This is the middle of a ball server's conical housing, between base and cap. Heights are from the table; x and y are from the cone's axis, with the front toward -y.

- Outer cone shared with both neighbours: radius 79 mm at height 14, 60 mm at 134.
- Base seam: waves between 14.8 and 22.2 mm, with crests at front, rear and sides.
- Cap seam: at 120.5 mm, dipping to 112 mm at the middle of the front.
- The base offers four seats at (±42.5, ±31), height 54: 6.1 mm sockets with 3.2 mm holes from below.
- The cap has four 5.8 mm posts at (±49, ±19), ending at 119.2 mm, with 2.4 mm pilot holes.
- A 40 mm ball leaves forward, rising 20 degrees, through (0, -25) at height 71.5.
- At the rear, a power socket 9 mm wide (x = 13, up to 33.8 mm) and a 3 mm switch knob (x = -8, height 25.8, 3 mm travel) need openings.
- It carries about 0.2 kg of cap, track and balls, indoors.
- 50,000 a year.

The shell has to join base and cap, carry a light load and let the ball out. I mould it in ABS with a 1.8 mm wall. The cone slopes 9 degrees, so it draws off its core easily; only the port needs a slide.

The ball crosses the wall 87 mm up. The port is an upright slot 45 mm wide and 56 mm high, whose upper arc is centred there, so the ball has 2.5 mm on each side and about 2 mm above. Its edge is rounded 1 mm. The dipping seam leaves just 2.7 mm of shell above the port.

Four posts reach down to the base's seats. They hang from 2 mm ledges inside the upper edge, because the wall is too far out at the seats. They are hollow, with walls of about 1.3 mm, to avoid thick sections, and end in 5.8 mm screw bosses that enter the sockets. The same ledges hold sockets for the cap's posts, with 3.2 mm holes for screws from below. Two notches in the lower rear edge clear socket and knob, so they need no slides.

The model, in FreeCAD:

```python
"""Shell."""

import math
import FreeCAD as App
import Part
from FreeCAD import Vector

DRAFT = 0.6  # degrees, on inner walls, ribs and posts
TAPER = math.tan(math.radians(DRAFT))
WALL = 1.8
HEEL_Z, HEEL_R = 14, 79  # the widest line, under which the base rounds in
DECK_Z = 134
DECK_R = 60
SEAM_Z, SEAM_WAVE, SEAM_LOBES = 18.5, 3.7, 4  # between base and shell
CAP_SEAM_Z = 120.5
CAP_DIP = [(0, 112), (10, 113), (22, 116), (36, 119.3), (52, CAP_SEAM_Z)]  # x and z of the seam over the port
PORT_Z, PORT_W, PORT_H, PORT_ROUND = 81.3, 45, 56, 1
QUARTERS = [(1, 1), (-1, 1), (-1, -1), (1, -1)]
POSTS = [(42.5 * x, 31 * y) for x, y in QUARTERS]  # the shell's posts, which meet the base's screw wells half way
POST_Z = 54
SHELL_CORE = 4.4
BOSS_R, BOSS_L, POST_WALL, SOCKET_D = 2.9, 8, 1.3, 6.1  # the screw boss at a hollow post's end, and the socket that takes it
CAP_POSTS = [(49 * x, 19 * y) for x, y in QUARTERS]  # short ones, screwed to the shell's ledges
LEDGE_R, LEDGE_ANGLES, LEDGE_T, CAP_POST_Z = 47.5, (15, 41), 2, CAP_SEAM_Z - 1.3
BOARD_Z = 21.2
BOARD_T = 1.6
BOARD_TOP = BOARD_Z + BOARD_T
SOCKET_AT = (13, 15.3)
SOCKET_SIZE = (9, 14.4, 11)
SWITCH_AT, SWITCH_SIZE, SWITCH_TRAVEL, KNOB = (-8, 12), (11.6, 6, 6), 3, 3
LARGE = (2.9, 2.4, 3.2)


def sin(angle):
    return math.sin(math.radians(angle))


def cos(angle):
    return math.cos(math.radians(angle))


def polar(radius, angle, centre=(0, 0)):
    return centre[0] + radius * cos(angle), centre[1] + radius * sin(angle)


def cone(z):
    """The housing's outer radius."""
    return HEEL_R - (HEEL_R - DECK_R) * (z - HEEL_Z) / (DECK_Z - HEEL_Z)


def turned(*points):
    """A solid of revolution about z through points (r, z)."""
    outline = [Vector(r, 0, z) for r, z in points]
    face = Part.Face(Part.makePolygon(outline + outline[:1]))
    return face.revolve(Vector(0, 0, 0), Vector(0, 0, 1), 360)


def drafted(x0, x1, y0, y1, z0, z1):
    """A rectangular prism, which narrows from z0 to z1."""
    wires = []
    for z in (z0, z1):
        d = TAPER * abs(z - z0)
        wires.append(Part.makePolygon([
            Vector(x0 + d, y0 + d, z), Vector(x1 - d, y0 + d, z),
            Vector(x1 - d, y1 - d, z), Vector(x0 + d, y1 - d, z),
            Vector(x0 + d, y0 + d, z)]))
    return Part.makeLoft(wires, True, True)


def peg(radius, tip, root, chamfer):
    """A drafted post of that radius at its tip."""
    way = math.copysign(chamfer, root - tip)
    return turned((0, tip), (radius - chamfer, tip), (radius, tip + way), (radius + TAPER * abs(root - tip), root), (0, root))


def bore(diameter, mouth, bottom, lead_in=0.3, taper=0.0):
    """A cored hole with a lead-in at its mouth."""
    r, depth = diameter / 2, abs(bottom - mouth) - lead_in
    return turned((0, mouth), (r + lead_in, mouth), (r, mouth + math.copysign(lead_in, bottom - mouth)), (r - taper * depth, bottom), (0, bottom))


def pilot(screw, mouth, bottom):
    """The drafted hole in which a screw forms its thread."""
    return bore(screw[1], mouth, bottom, 0.2, TAPER)


def post_core(radius, tip, root):
    """The hollow in a post that ends in a screw boss."""
    neck = tip + math.copysign(BOSS_L + 0.6, root - tip)
    return peg(radius, neck, root, radius - BOSS_R / 2 - 0.2)


def boss_post(core, tip, root):
    """A wide post that ends in a screw boss, with that boss's pilot hole."""
    way = math.copysign(1, root - tip)
    neck, radius = tip + way * BOSS_L, core + POST_WALL
    wide = neck + way * (radius - BOSS_R)
    post = turned((0, tip), (BOSS_R - 0.4, tip), (BOSS_R, tip + way * 0.4), (BOSS_R + TAPER * BOSS_L, neck), (radius, wide), (radius + TAPER * abs(root - wide), root), (0, root))
    return post.cut(pilot(LARGE, tip, neck + way))


def skin(top):
    """The housing's outer body from its widest line up to that height."""
    return Part.makeCone(HEEL_R, cone(top), top - HEEL_Z, Vector(0, 0, HEEL_Z))


def shell_room():
    return Part.makeCone(HEEL_R - WALL, DECK_R - WALL, DECK_Z - HEEL_Z, Vector(0, 0, HEEL_Z))


def under_base_seam():
    """A ring of all that lies under the waved seam between base and shell."""
    wave = [(a + 90, SEAM_Z + SEAM_WAVE * cos(SEAM_LOBES * a)) for a in range(0, 360, 10)]
    rings = []
    for r in (70, 135):
        curve = Part.BSplineCurve()
        curve.interpolate([Vector(*polar(r, a), z) for a, z in wave], PeriodicFlag=True,
                          Parameters=[float(i) for i in range(len(wave) + 1)])
        rings.append(curve.toShape())
    return Part.makeRuledSurface(*rings).Faces[0].extrude(Vector(0, 0, -60))


def under_cap_seam(reach=100):
    """All that lies under the seam between shell and cap."""
    dip = [Vector(x, 0, z) for x, z in [(-x, z) for x, z in CAP_DIP[:0:-1]] + CAP_DIP]
    curve = Part.BSplineCurve()
    curve.interpolate(dip, InitialTangent=Vector(1, 0, 0), FinalTangent=Vector(1, 0, 0))
    rest = Part.makePolygon([dip[-1], Vector(dip[-1].x, 0, DECK_Z), Vector(dip[0].x, 0, DECK_Z), dip[0]])
    over = Part.Face(Part.Wire([curve.toShape()] + rest.Edges)).extrude(Vector(0, -reach, 0))
    return Part.makeBox(2 * reach, 2 * reach, CAP_SEAM_Z + 20, Vector(-reach, -reach, -20)).cut(over)


def port(reach=90):
    r, y = PORT_W / 2, -50
    low, high = PORT_Z - PORT_H / 2 + r, PORT_Z + PORT_H / 2 - r
    outline = Part.Wire([
        Part.LineSegment(Vector(r, y, low), Vector(r, y, high)).toShape(),
        Part.Arc(Vector(r, y, high), Vector(0, y, high + r), Vector(-r, y, high)).toShape(),
        Part.LineSegment(Vector(-r, y, high), Vector(-r, y, low)).toShape(),
        Part.Arc(Vector(-r, y, low), Vector(0, y, low - r), Vector(r, y, low)).toShape()])
    return Part.Face(outline).extrude(Vector(0, -(reach - 50), 0))


def rear_notches():
    """Openings in the shell's lower edge for the socket and the switch's knob"""
    socket, knob = SOCKET_SIZE[0] / 2 + 0.3, (KNOB + SWITCH_TRAVEL) / 2 + 0.5
    return [drafted(SOCKET_AT[0] - socket - 0.2, SOCKET_AT[0] + socket + 0.2, 70, 82, 10, BOARD_TOP + SOCKET_SIZE[2] + 0.3),
            drafted(SWITCH_AT[0] - knob - 0.1, SWITCH_AT[0] + knob + 0.1, 70, 82, 10, BOARD_TOP + (SWITCH_SIZE[2] + KNOB) / 2 + 0.5)]


def ledges():
    """Four ledges inside the shell's upper edge, each for a post of its own and one of the cap's"""
    inner, outer, corner = LEDGE_R, cone(CAP_SEAM_Z) - WALL / 2, 3
    a0, a1 = LEDGE_ANGLES
    turn = math.degrees(math.asin(corner / (inner + corner)))  # from the ledge's side to the centre of its round corner
    centre = polar(inner + corner, a0 + turn)

    def at(*place):
        return Vector(*polar(*place), CAP_SEAM_Z - LEDGE_T)

    side = at((inner + corner) * cos(turn), a0)
    outline = Part.Wire([
        Part.Arc(at(inner, a0 + turn), at(inner, (a0 + turn + a1) / 2), at(inner, a1)).toShape(),
        Part.LineSegment(at(inner, a1), at(outer, a1)).toShape(),
        Part.Arc(at(outer, a1), at(outer, (a0 + a1) / 2), at(outer, a0)).toShape(),
        Part.LineSegment(at(outer, a0), side).toShape(),
        Part.Arc(side, at(corner, a0 + 225 + turn / 2, centre), at(inner, a0 + turn)).toShape()])
    ledge = Part.Face(outline).extrude(Vector(0, 0, LEDGE_T + 1))
    pair = [ledge, ledge.mirror(Vector(0, 0, 0), Vector(0, 1, 0))]
    return pair + [s.mirror(Vector(0, 0, 0), Vector(1, 0, 0)) for s in pair]


def placed(shape, places):
    return [shape.translated(Vector(x, y, 0)) for x, y in places]


part = skin(CAP_SEAM_Z + 2).cut(port())
part = part.makeFillet(PORT_ROUND, [e for e in part.Edges if e.CenterOfMass.y < -DECK_R])
part = part.cut(shell_room())
part = part.cut(under_base_seam())

# Hollow posts hang from the ledges, down to the base's wells
part = part.multiFuse(ledges() + placed(boss_post(SHELL_CORE, POST_Z, CAP_SEAM_Z + 1), POSTS)).removeSplitter()
part = part.cut(placed(post_core(SHELL_CORE, POST_Z, CAP_SEAM_Z + 2), POSTS))

# Sockets for the cap's posts
part = part.multiFuse(placed(peg(SOCKET_D / 2 + POST_WALL, CAP_POST_Z - WALL, CAP_SEAM_Z + 1, 0.3), CAP_POSTS)).removeSplitter()
part = part.cut(placed(bore(SOCKET_D, CAP_SEAM_Z + 1, CAP_POST_Z, 1.5), CAP_POSTS))
part = part.cut(placed(bore(LARGE[2], CAP_POST_Z - WALL, CAP_POST_Z), CAP_POSTS))
part = part.common(under_cap_seam())
part = part.cut(rear_notches())

result = part.removeSplitter()
Part.show(result)
```
